The leg drive of a walking trainer needs its belt tensioned by moving the worm reducer 5 mm along a flat frame plate; this part carries the reducer and slides there. The datum is the output axis. The reducer's face has a spigot of 55 mm diameter, 2.5 high, and four M6 threads on a 65 mm circle at 45° to the motor's axis. A key reaches clamping screws only from the frame's far side, at 48 mm radius and at 110, 165 and 305°, counted counterclockwise from the direction away from the motor, with the machine's rear to the right. Frame plate and cover are 65 mm apart, of which the reducer takes 60.5 beyond its mounting face. The frame plate is 6 mm thick and slotted along the travel: 24 mm wide for the shaft, 12 mm for the heads of the reducer's four screws and 6.6 mm for the clamping screws. The reducer's motor flange stands 2 mm past the mounting face toward the frame, from 47 mm out on the motor's side and between 179 and 232°. Peak belt pull is 980 N and peak torque 29 N m. We need 400 a year, for dry indoor use.

Only 4.5 mm remain between frame and reducer, so the part is a flat 4 mm plate of S235. That still houses the 2.5 mm spigot without letting it touch the frame.

A 55.2 mm bore centres the reducer, and four 6.6 mm holes pass its screws, whose button heads, 3.3 mm high, lie in the frame's slots. This leaves a web of only 1.6 mm between bore and holes; the clamped faces carry the load, not the web. The body is an 86 mm disc, with an 18 mm wide ear out to each clamping point instead of a larger disc.

The clamping screws can be turned from the far side only, so their M6 threads are in the ears. The peak torque puts 29/(3 × 0.048) = 200 N on each, and the belt about 330 N, which friction under the screws can hold. The outline is laser-cut, the holes drilled and tapped, and the plate zinc plated, so no thick coat builds up on the sliding face.

The model, in CadQuery:

```python
"""Reducer plate. Centres the reducer by its spigot, and slides on the frame plate. The origin lies on the output axis, and x points away from the motor."""

import math
import cadquery as cq


def polar(start, length, angle):
    return start[0] + length * math.cos(math.radians(angle)), start[1] + length * math.sin(math.radians(angle))


def heading(start, end):
    return math.degrees(math.atan2(end[1] - start[1], end[0] - start[0]))


CLEAR = {3: 3.4, 4: 4.5, 5: 5.5, 6: 6.6, 8: 9, 10: 11}
REDUCER_SPIGOT = (55, 2.5)
REDUCER_PCD = 65
REDUCER_HOLES = [polar((0, 0), REDUCER_PCD / 2, 45 + 90 * k) for k in range(4)]
SLED_T = 4
SLED_D = 86
SLED_EAR = 18
SLED_HOLES = [polar((0, 0), 48, angle) for angle in (110, 165, 305)]  # where a key reaches the clamping screws


def bar(start, end, width, thick):
    """A round-ended bar between two points."""
    return (
        cq.Workplane("XY")
        .center((start[0] + end[0]) / 2, (start[1] + end[1]) / 2)
        .slot2D(math.dist(start, end) + width, width, heading(start, end))
        .extrude(thick)
    )


plate = cq.Workplane("XY").circle(SLED_D / 2).extrude(SLED_T)
for point in SLED_HOLES:
    plate = plate.union(bar((0, 0), point, SLED_EAR, SLED_T))

result = (
    plate.faces(">Z")
    .workplane(origin=(0, 0, SLED_T))
    .hole(REDUCER_SPIGOT[0] + 0.2)
    .pushPoints(REDUCER_HOLES)
    .hole(CLEAR[6])
    .pushPoints(SLED_HOLES)
    .hole(6)
)
```
